Front leg and back post, in one, for the right side of a folding chair.

Datum: main pivot axis at the inner face; x up the piece, y to its front.

- Stands at 59° to the floor, leaning back; pivot 270 mm up.
- Pivot: 8 mm rivet.
- Seat guide: a 10 mm steel pin reaches 13 mm in, its last 1 mm chamfered. It slides along y = 0 from x = 157.3, a hard stop, to 391.
- Back panel at x = 560, y = 1, its top tilted 7.5° forward. Tenon 88 × 11 × 17 mm, crossed by 2.5 × 35 mm nails from the front at x = 524 and 596, 7.5 mm from the inner face.
- Crossbar, 35 × 11 mm, flush in the front edge at x = −195, with a 4 × 35 mm screw.
- Loads: foot 650 N, 172 mm ahead of the pivot; pin 710 N forward, or 1,000 N onto its stop; panel 225 N rearward.
- Indoors and damp stores; 20,000 a year.

The pin's push across the grain picks the wood. Maple takes about 10 MPa there, and 710 N over 12 mm of a 10 mm pin is 5.9 MPa. The groove is therefore 14 mm deep in a 22 mm piece, which leaves an 8 mm floor. It is 10.5 mm wide and runs along the middle of the 41 mm depth, where bending stress is least. It ends 8 mm beyond the pin's upper position.

Bending peaks at the 8.5 mm pivot hole: 650 × 172 / 5,700 mm³ = 20 MPa.

A CNC router cuts the outline, groove, hole and mortise, so groove and pivot keep their distance. The mortise is 18 mm deep and 3.7 mm longer than the tenon at each end, because its corners keep the cutter's radius. The crossbar's housing has 0.4 mm of play in width. Nail and screw pilots are drilled in a jig.

The foot is cut level at 59°, the top is arched, and the long edges are rounded to 5 mm.

The part in FreeCAD (millimetres):

```python
"""Right upright. Origin at the pivot on the inner face; x runs up the piece, y to its front edge."""

from math import cos, radians, sin, sqrt

import FreeCAD as App
import Part
from FreeCAD import Vector

PIVOT_HEIGHT = 270
UPRIGHT_ANGLE, LEG_ANGLE = 59, 51  # to the floor
CRANK = 190  # main pivot to seat pivot
LINK = 201  # seat pivot to guide pin
LEG_W, LEG_T = 41, 22
UPRIGHT_TOP = 636
END_R, END_BLEND = 28, 6
UPRIGHT_EDGE_R = 5
TOE_TRIM = 2
PIVOT_HOLE = 8.5  # running fit on the rivet
GROOVE_W, GROOVE_SPARE = 10.5, 8
GROOVE_DEPTH = 14  # deep enough that the loaded pin leaves no dent
PANEL_AT, PANEL_TILT = (560, 1), 7.5
PANEL_NAIL_PITCH = 72
BAR_W = 35
BAR_T = 11
BAR_AT = -195
PANEL_TENON = (88, 17)
TENON_T, LEAD_IN = 11, 1
MORTISE_R, MORTISE_END = 4.5, 3.7  # a routed mortise runs on until its round corners clear the tenon
TENON_PLAY = 0.2
HOUSING_PLAY = 0.4
END_PLAY = 1
PIN_D = 10
SCREW_PILOT = 2.8
BAR_SCREW_L = 35
NAIL_INSET = 7.5
NAIL_PILOT = 2
NAIL_PILOT_DEPTH = 24
FOLD = 180 - UPRIGHT_ANGLE - LEG_ANGLE
REACH = CRANK * sin(radians(FOLD))
PIN_AT = CRANK * cos(radians(FOLD)) + sqrt(LINK**2 - REACH**2)
GROOVE_FROM, GROOVE_TO = PIN_AT - PIN_D / 2, CRANK + LINK + PIN_D / 2 + GROOVE_SPARE
UPRIGHT_FOOT = -PIVOT_HEIGHT / sin(radians(UPRIGHT_ANGLE))
PANEL_NAILS = [PANEL_AT[0] - PANEL_NAIL_PITCH / 2, PANEL_AT[0] + PANEL_NAIL_PITCH / 2]
BAR_PILOT_DEPTH = BAR_SCREW_L + END_PLAY


def on_edge(x, z):
    """A placement on the leg's front edge, with its z axis pointing into the wood."""
    return App.Placement(Vector(x, LEG_W / 2, z), App.Rotation(Vector(1, 0, 0), 90)).toMatrix()


def along_z(edge):
    """Whether an edge runs along z."""
    return abs(edge.tangentAt(edge.FirstParameter).z) > 0.9


def round_ended(start, end, width, end_r, depth):
    """A block along x with an arc at each end, down from z = 0."""
    side = width / 2
    rise = end_r - sqrt(end_r**2 - side**2)
    a, b = Vector(start + rise, -side, -depth), Vector(end - rise, -side, -depth)
    c, d = Vector(end - rise, side, -depth), Vector(start + rise, side, -depth)
    outline = Part.Wire([
        Part.LineSegment(a, b).toShape(),
        Part.Arc(b, Vector(end, 0, -depth), c).toShape(),
        Part.LineSegment(c, d).toShape(),
        Part.Arc(d, Vector(start, 0, -depth), a).toShape(),
    ])
    return Part.Face(outline).extrude(Vector(0, 0, depth))


def arched_bar(start, end):
    """A leg with both ends arched, down from z = 0."""
    bar = round_ended(start, end, LEG_W, END_R, LEG_T)
    return bar.makeFillet(END_BLEND, [e for e in bar.Edges if along_z(e)])


def mortise(width, length):
    """The room for a tenon, down from z = 0, with a chamfered mouth."""
    long, wide = width + 2 * MORTISE_END + 2 * LEAD_IN, TENON_T + TENON_PLAY + 2 * LEAD_IN
    mouth = Part.makeBox(long, wide, 2 * LEAD_IN, Vector(-long / 2, -wide / 2, -LEAD_IN))
    mouth = mouth.makeFillet(MORTISE_R + LEAD_IN, [e for e in mouth.Edges if along_z(e)])
    bottom = min(mouth.Faces, key=lambda f: f.CenterOfMass.z)
    mouth = mouth.makeChamfer(LEAD_IN, bottom.Edges)
    bottom = min(mouth.Faces, key=lambda f: f.CenterOfMass.z)
    return mouth.fuse(bottom.extrude(Vector(0, 0, -(length + END_PLAY - LEAD_IN))))


upright = arched_bar(UPRIGHT_FOOT - LEG_W, UPRIGHT_TOP)
upright = upright.makeFillet(UPRIGHT_EDGE_R, [e for e in upright.Edges if not along_z(e)])

# the foot is cut along the floor, and its toe square to it
toe = LEG_W / 2 / sin(radians(UPRIGHT_ANGLE)) - TOE_TRIM
far = 2 * UPRIGHT_TOP
above_floor = Part.makeBox(far, far + toe, 4 * LEG_T, Vector(0, -far, -2 * LEG_T))
above_floor.rotate(Vector(0, 0, 0), Vector(0, 0, 1), 90 - UPRIGHT_ANGLE)
above_floor.translate(Vector(UPRIGHT_FOOT, 0, 0))
upright = upright.common(above_floor)

pivot = Part.makeCylinder(PIVOT_HOLE / 2, 4 * LEG_T, Vector(0, 0, -2 * LEG_T))
groove = round_ended(GROOVE_FROM, GROOVE_TO, GROOVE_W, GROOVE_W / 2, GROOVE_DEPTH)
panel = mortise(*PANEL_TENON)
panel.rotate(Vector(0, 0, 0), Vector(0, 0, 1), PANEL_TILT)
panel.translate(Vector(*PANEL_AT, 0))
upright = upright.cut(pivot).cut(groove).cut(panel)

housing_w = BAR_W + HOUSING_PLAY
housing = Part.makeBox(housing_w, LEG_T, 2 * BAR_T, Vector(-housing_w / 2, -LEG_T / 2, -BAR_T))
housing = housing.transformed(on_edge(BAR_AT, -LEG_T / 2))
bar_pilot = Part.makeCylinder(SCREW_PILOT / 2, BAR_PILOT_DEPTH).transformed(on_edge(BAR_AT, -LEG_T / 2))
upright = upright.cut(housing).cut(bar_pilot)
for x in PANEL_NAILS:
    nail_pilot = Part.makeCylinder(NAIL_PILOT / 2, NAIL_PILOT_DEPTH)
    upright = upright.cut(nail_pilot.transformed(on_edge(x, -NAIL_INSET)))

result = upright
Part.show(result)
```
